The control console of a compact drill swings through 90 degrees on a vertical pivot, and this part holds that pivot up from the machine's front tray. Heights are from the tray's top. The pivot's sleeve is 60 mm across, runs from 363 to 503 mm and is welded alongside, its axis 55 mm from the part's own. On the opposite side a 20 mm square latch body, from 434 to 472 mm, is welded at 35 mm from the axis to its middle. A 16 mm stop peg stands 33 mm ahead of the axis, from 472 to 510 mm. The console's swinging plate passes at 503 mm. Expect someone to lean on the console with 400 N, 865 mm up. Outdoors, 60 a year.

Three things are welded to the sides of this post, so flat faces in the right places matter more than strength. A 50 x 50 x 4 mm square hollow section in S355 has them. Its faces lie 25 mm from the axis, which is just where the 60 mm sleeve, the latch body and the stop peg touch. No brackets or packing are needed.

Leaning on the console gives 400 N x 865 mm = 346 N m at the tray. With a section modulus of about 9,500 mm³ that is 36 MPa, a tenth of the steel's yield strength. With a second moment of area of about 237,000 mm⁴, the post's bending moves the console by only 1.6 mm at that height, so the post feels stiff.

It is sawn square to 491 mm and welded upright. That length ends 12 mm below the swinging plate, yet still backs the sleeve over 128 of its 140 mm and the peg over 19 mm. There is nothing to drill or machine.

The tray shuts the post's foot, so with an open top rain and wash water would gather inside and rust it where it is loaded most. A cap keeps them out: a 4 mm plate, 45 mm square, with its corners rounded to 6 mm so that a ledge of at least 2.5 mm is left for the weld all round. It is welded on before the sleeve and the peg, which stand higher and would be in the torch's way. The foot is welded all round too, or water would creep in there. The cap leaves 8 mm below the swinging plate.

The part in build123d (millimetres):

```python
"""Console post."""

import math
from build123d import *

UP = Vector(0, 0, 1)
TRAY_T = 12
CONSOLE_AT = (-405, 370, 523)


def outline(*corners):
    """A face through corners (x, y) or (x, y, radius)."""
    if sum(a[0] * b[1] - a[1] * b[0] for a, b in zip(corners, corners[1:] + corners[:1])) < 0:
        corners = corners[::-1]
    points, turns = [Vector(*c[:2]) for c in corners], []
    for k, (corner, p) in enumerate(zip(corners, points)):
        r = corner[2] if len(corner) > 2 else 0
        a, b = (points[k - 1] - p).normalized(), (points[(k + 1) % len(points)] - p).normalized()
        half = math.radians(a.get_angle(b)) / 2
        reach = r / math.tan(half)
        turns.append((p + a * reach, p + (a + b).normalized() * (r / math.sin(half) - r), p + b * reach) if r else (p,))
    edges = []
    for turn, following in zip(turns, turns[1:] + turns[:1]):
        if len(turn) == 3:
            edges.append(Edge.make_three_point_arc(*turn))
        if (following[0] - turn[-1]).length > 1e-6:
            edges.append(Edge.make_line(turn[-1], following[0]))
    return Face(Wire(edges))


def rectangle(x0, x1, y0, y1, r=0):
    return outline((x0, y0, r), (x1, y0, r), (x1, y1, r), (x0, y1, r))


def box_section(w, h, wall):
    """Cold-formed hollow section, EN 10219."""
    inside = rectangle(wall - w / 2, w / 2 - wall, wall - h / 2, h / 2 - wall, wall)
    return Face(rectangle(-w / 2, w / 2, -h / 2, h / 2, 2 * wall).outer_wire(), [inside.outer_wire()])


section = box_section(50, 50, 4)
length = CONSOLE_AT[2] - 20 - TRAY_T
cap, cap_t = rectangle(-22.5, 22.5, -22.5, 22.5, 6), 4  # it leaves a ledge for its weld

with BuildPart() as p:
    extrude(section, amount=length, dir=UP)
    extrude(Pos(0, 0, length) * cap, amount=cap_t, dir=UP)  # welded on all round, it keeps water out

result = p.part
```
